Lower half of a quadcopter's swap-in battery case. Origin on the floor under the craft's centre; y rearward, z up.

- Bay: 21.3 wide, y -25.05 to 28.0, roof z 13.9; front corners cut from (9.4, -25.05) to (10.65, -23.8), rear corners cut from (10.65, 25.65) to (7.15, 28.0). The walls at the sides and rear corners end at z 10.0; only those at nose and tail reach lower.
- Bay features: nose slot 8.6 wide, z 7.3 to 8.5; side windows 8.4 wide, z 12.1 to 13.6, centred at y 0.7; spring hook at the tail, 8 wide, top z 7.3, tip y 26.7.
- The case enters nose first, swings up, and comes out by fingernail.
- Cell: 18 x 40 x 7 mm, 9.5 g; may swell 0.7; foam pad 16 x 6 x 0.5 on its front end.
- Board: 0.8 thick, underside z 11.65, 1.3 mm holes at (±7.95, 19.6); below it a charge socket, 4.0 x 2.95, at x 4.1, facing rearward.
- Lid: permanent, from z 9.5 up, inside height to z 12.7.
- Loads: contacts press down with 2.4 N at the tail; 100 g shock.
- 100,000 a year, plus spares.

The shock has to be held by shape, and the swing decides where. In front a tongue reaches about 0.95 mm into the nose slot; behind, a step lets the hook reach 0.75 mm under the case.

Each side catch is a tab 1.0 mm thick, its barb 6.8 mm above the root. The barb bends in 0.30 mm to pass the bay's wall: 1.5 x 1.0 x 0.30 / 6.8² = 1.0 % strain, which ABS stands repeatedly. Its ramps are 30° both ways, so a nail under the lips on the rear corners can pull the case out.

The tray is an ABS moulding, 52.4 x 21.0 mm outside, with 1.1 mm walls and a 1.0 mm floor. The cell has 0.8 mm above it for tape and swelling, and two fences keep it off the board. Ledges and pegs place the board. The rim has a lip for the lid and a 0.3 mm ridge for an ultrasonic weld.

The part in FreeCAD (millimetres):

```python
"""Battery tray."""

import math
import FreeCAD as App
import Part
from FreeCAD import Vector

SKIN = 1.0
DRAFT, SHUT_OFF = 1.0, 3.0  # of walls; of the edges of openings at which the mould's halves shut on each other
BAY = [(9.4, -25.05), (10.65, -23.8), (10.65, 25.65), (7.15, 28.0)]
BAY_ROOF = 13.9
BELLY = 3.9
CATCH_Y = 0.7
SLOT_W, SLOT_Z = 8.6, (7.3, 8.5)  # slot for its tongue
BOARD_T = 0.8


def plan(half, z, inset=0.0):
    """A level outline that is symmetric about x = 0, from its half at +x; inset moves every side inward."""
    spots = [Vector(x, y, z) for x, y in half] + [Vector(-x, y, z) for x, y in reversed(half)]
    inward = [Vector(0, 0, 1).cross(b - a).normalize() for a, b in zip(spots, spots[1:] + spots[:1])]
    spots = [p + (inward[i - 1] + inward[i]) * (inset / (1 + inward[i - 1].dot(inward[i]))) for i, p in enumerate(spots)]
    return Part.makePolygon(spots + spots[:1])


def drafted(half, z0, z1, inset=0.0, lean=math.tan(math.radians(DRAFT))):
    """The plan from z0 to z1; its sides lean inward on the way."""
    return Part.makeLoft([plan(half, z0, inset), plan(half, z1, inset + lean * abs(z1 - z0))], True, True)


def block(x, y, z, draft=0.0):
    """A box between pairs of coordinates; with draft it narrows from the first z to the second."""
    narrowing = abs(z[1] - z[0]) * math.tan(math.radians(draft))
    (low, a), (high, b) = sorted([(z[0], 0.0), (z[1], narrowing)])
    x0, x1 = sorted(x)
    y0, y1 = sorted(y)
    # a wedge narrows along y, so it is made lying down and then turned upright
    wedge = Part.makeWedge(x0 + a, low, -y1 + a, -y1 + b, x0 + b, x1 - a, high, -y0 - a, -y0 - b, x1 - b)
    return wedge.rotated(Vector(0, 0, 0), Vector(1, 0, 0), 90)


def shut_off(x, y, z):
    """A box that lies between the pairs of coordinates at the second z, and widens from there by the lean of a shut-off."""
    grow = abs(z[1] - z[0]) * math.tan(math.radians(SHUT_OFF))
    return block(*((min(pair) - grow, max(pair) + grow) for pair in (x, y)), z, SHUT_OFF)


def peg(at, d, z0, z1, draft=0.0):
    """A round pin, d across at z0; with draft it narrows toward z1."""
    base = Vector(at[0], at[1], z0)
    high = z1 - z0
    if draft:
        return Part.makeCone(d / 2, d / 2 - high * math.tan(math.radians(draft)), high, base)
    return Part.makeCylinder(d / 2, high, base)


def both(half):
    return (-half, half)


def with_mirrored(shape):
    """The shape and its mirror image about x = 0."""
    return Part.makeCompound([shape, shape.mirror(Vector(0, 0, 0), Vector(1, 0, 0))])


def round_bottom(shape, z, radius):
    """Fillets the edges that lie at z."""
    return shape.makeFillet(radius, [e for e in shape.Edges if abs(e.CenterOfMass.z - z) < 0.01])


CASE_PLAY, CASE_SEAM, CASE_WALL = 0.15, 9.5, 1.1
CASE_TOP = BAY_ROOF - 0.2
CASE = [*BAY[:2], (BAY[2][0], BAY[2][1] - 0.25), (BAY[3][0] + 0.15, BAY[3][1] - 0.35)]  # short of the bay behind, so that it can swing in
CASE_X, CASE_FRONT, CASE_REAR = CASE[1][0] - CASE_PLAY, CASE[0][1] + CASE_PLAY, CASE[-1][1] - CASE_PLAY
TAB_W, TAB_T, TAB_SLIT, TAB_ROOT, BARB, BARB_Z, BARB_RAMP, TONGUE = 7.6, 1.0, 1.0, 6.2, 0.45, 13.0, 0.7, 1.15
LIP, DIRECTOR = (0.5, 0.6), (0.36, 0.3)  # width and height of the tray's lip, which locates the lid, and of its ridge, which melts in the weld
LAND = CASE_WALL - LIP[0] - 0.05  # the lid's rim
NAIL_LIP = (3.0, 0.6, (6.2, 7.4))  # on both rear corners: length, reach, z
CELL_SIZE, CELL_PAD, CELL_PLAY = (18, 40, 7), (16, 6, 0.5), 0.5
CELL_Z, CELL_FRONT = BELLY + SKIN, CASE_FRONT + CASE_WALL + CELL_PAD[2] + 0.05
CELL_REAR = CELL_FRONT + CELL_SIZE[1]
FENCE_X, FENCE_Y = 4.5, (CELL_REAR + CELL_PLAY, CELL_REAR + CELL_PLAY + CASE_WALL)  # two walls keep the cell off the board's edge
PACK_BOARD_Z = CASE_TOP - SKIN - 0.25 - BOARD_T
PACK_LEDGE_X = 7.3
PACK_LEDGE_END = 24.6
PACK_PEG_D = 1.1
PACK_PEGS = [(x, 19.6) for x in both(7.95)]
CHARGE_AT, CHARGE_SOCKET, PORT_PLAY = (4.1, 23.15), (4.0, (-1.675, 2.575), 2.95), 0.4  # JST SH: width, back and mouth, height
HOOK_X = 4.0
HOOK_Y = 26.7
HOOK_TOP = 7.4


def case_body(z, wall=0.0):
    """The cartridge from its seam to z, down for the tray or up for the lid."""
    return drafted(CASE, CASE_SEAM, z, CASE_PLAY + wall)


def tray_slits():
    high = BAY_ROOF - TAB_ROOT
    half = TAB_SLIT / 2 + high * math.tan(math.radians(SHUT_OFF))  # they open out upward, so that each catch tapers from its root
    slits = []
    for side in both((TAB_W + TAB_SLIT) / 2):
        corners = [(-TAB_SLIT / 2, 0), (TAB_SLIT / 2, 0), (half, high), (-half, high), (-TAB_SLIT / 2, 0)]
        outline = Part.makePolygon([Vector(-12, CATCH_Y + side + y, TAB_ROOT + z) for y, z in corners])
        slit = Part.Face(outline).extrude(Vector(24, 0, 0))
        root = [e for e in slit.Edges if abs(e.CenterOfMass.z - TAB_ROOT) < 0.01 and e.Length > 23]
        slits.append(slit.makeFillet(TAB_SLIT / 2, root))
    return Part.makeCompound(slits)


def lid_notches(grow=0.0):
    return Part.makeCompound([block((side * 8.9, side * 12), [CATCH_Y + y for y in both(TAB_W / 2 + 0.4 + grow)], (CASE_TOP + 0.5, CASE_SEAM - 0.5), SHUT_OFF) for side in (1, -1)])


def charge_port(z0, z1):
    """The way for the charging lead's plug, through the rear wall from z0 to z1."""
    return shut_off([CHARGE_AT[0] + x for x in both(CHARGE_SOCKET[0] / 2 + PORT_PLAY)], (CASE_REAR - 2, CASE_REAR + 1), (z0, z1))


def nail_lips():
    long, reach, (bottom, top) = NAIL_LIP
    a, b = (Vector(x, y, bottom) for x, y in CASE[2:])
    middle = (a + b) * 0.5
    along = (b - a).normalize()
    out = along.cross(Vector(0, 0, 1))
    along, out = along * (long / 2), out * (reach - CASE_PLAY)
    corners = [middle - along - out, middle + along - out, middle + along + out, middle - along + out]
    lip = Part.Face(Part.makePolygon(corners + corners[:1])).extrude(Vector(0, 0, top - bottom))
    return with_mirrored(lip)


base, high = DIRECTOR
lean = (base / 2 - 0.02) / high
tray = round_bottom(case_body(BELLY), BELLY, 1.1)
tray = tray.fuse(nail_lips())

# the ridge, as moulded, and the lip
ridge = drafted(CASE, CASE_SEAM, CASE_SEAM + high, CASE_PLAY + (LAND - base) / 2, lean)
ridge = ridge.cut(drafted(CASE, CASE_SEAM, CASE_SEAM + high, CASE_PLAY + (LAND + base) / 2, -lean))
lip = case_body(CASE_SEAM + LIP[1], CASE_WALL - LIP[0])
lip = lip.cut(drafted(CASE, CASE_SEAM, CASE_SEAM + LIP[1], CASE_PLAY + CASE_WALL, -0.02))
notches = lid_notches(1.5)
tray = tray.fuse(ridge.cut(notches)).fuse(lip.cut(notches))

room = round_bottom(case_body(CELL_Z, CASE_WALL), CELL_Z, 0.3)
room = room.cut(block(both(HOOK_X + 0.3 + CASE_WALL), (HOOK_Y - CASE_WALL, 29), (BELLY, HOOK_TOP + SKIN), DRAFT / 2))
tray = tray.cut(room)

# fence, ledge and peg on each side
fence = block((FENCE_X, CASE_X - CASE_WALL + 0.3), (FENCE_Y[0] - 0.06, FENCE_Y[1] + 0.06), (CELL_Z, CASE_SEAM), DRAFT / 2)
fence = fence.fuse(block((FENCE_X, PACK_PEGS[1][0]), FENCE_Y, (CASE_SEAM, PACK_BOARD_Z)))
fence = fence.fuse(block((PACK_LEDGE_X - 0.06, PACK_LEDGE_X + 1.3), (FENCE_Y[0] - 0.06, PACK_LEDGE_END), (CELL_Z, PACK_BOARD_Z), DRAFT * 0.55))
fence = fence.fuse(peg(PACK_PEGS[1], PACK_PEG_D, PACK_BOARD_Z, PACK_BOARD_Z + BOARD_T - 0.2))
fence = fence.fuse(peg(PACK_PEGS[1], PACK_PEG_D, PACK_BOARD_Z + BOARD_T - 0.2, PACK_BOARD_Z + BOARD_T + 0.1, 40))
tray = tray.fuse(with_mirrored(fence))

tray = tray.cut(block(both(HOOK_X + 0.35), (HOOK_Y - 0.04, 29), (BELLY - 1, HOOK_TOP), DRAFT))  # step for the retainer
tray = tray.cut(charge_port(CASE_TOP, PACK_BOARD_Z - CHARGE_SOCKET[2] - PORT_PLAY / 2))
tray = tray.cut(block(both(CASE_X - TAB_T), [CATCH_Y + y for y in both(TAB_W / 2 + 0.3)], (CASE_SEAM, TAB_ROOT), DRAFT))  # the tabs are thinned

# side detents, ramped at 30 degrees both ways: 5 N at the tail draws the cartridge out
corners = [(CASE_X - TAB_T, CASE_SEAM), (CASE_X, CASE_SEAM), (CASE_X + 0.06, BARB_Z - BARB_RAMP), (CASE_X + BARB, BARB_Z - 0.04), (CASE_X + BARB, BARB_Z + 0.04),
           (CASE_X + 0.06, BARB_Z + BARB_RAMP), (CASE_X - TAB_T + 0.04, BARB_Z + BARB_RAMP)]
outline = Part.makePolygon([Vector(x, CATCH_Y - TAB_W / 2, z) for x, z in corners + corners[:1]])
tray = tray.fuse(with_mirrored(Part.Face(outline).extrude(Vector(0, TAB_W, 0))))
tray = tray.cut(tray_slits())

# tongue for the nose's slot
half = SLOT_W / 2 - 0.25
corners = [(CASE_FRONT + 0.5, SLOT_Z[0] + 0.1), (CASE_FRONT - TONGUE, SLOT_Z[0] + 0.1), (CASE_FRONT - TONGUE, SLOT_Z[0] + 0.7), (CASE_FRONT, SLOT_Z[1] - 0.1), (CASE_FRONT + 0.5, SLOT_Z[1] - 0.1)]
outline = Part.makePolygon([Vector(-half, y, z) for y, z in corners + corners[:1]])
tray = tray.fuse(Part.Face(outline).extrude(Vector(2 * half, 0, 0)))

result = tray.removeSplitter()
Part.show(result)
```
